Behind the battery of a small drone sits a snap-in door, and something must fill the gap between them so that the pack can't rattle. The door's plate is 35.5 mm wide and 10 mm high, with its upright corners rounded to 2 mm. The pack's end is 34 mm wide and starts 1 mm above the plate's lower edge; its leads leave more than 12 mm above that edge. The gap is 2.2 mm with a pack of nominal length, and packs vary. The pack weighs 120 g and leans on the door with its full weight, 1.2 N, when the craft stands on its tail. One is needed per craft, 20,000 a year.

The gap changes with every pack, so the filler has to be springy. I use foam 3 mm thick, bonded to the door. In the nominal gap of 2.2 mm it is squeezed by 0.8 mm, so a pack somewhat shorter is still held and a longer one still goes in.

It measures 30 by 8 mm. That keeps it on the flat of the plate, inside the rounded corners, and well below the battery's leads. The pack's weight spread over it is 1.2 N / 237 mm² = 0.005 MPa, light enough for soft foam.

The outline is a plain rectangle with 2 mm corners, die cut from sheet, and the rounded corners are slow to peel.

The part in CadQuery (millimetres):

```python
"""Door pad."""

import cadquery as cq

DOOR_PAD_W = 30
DOOR_PAD_H = 8
DOOR_PAD_T = 3

result = (
    cq.Workplane("XY")
    .box(DOOR_PAD_H, DOOR_PAD_W, DOOR_PAD_T, centered=(True, True, False))
    .edges("|Z")
    .fillet(2)
)
```
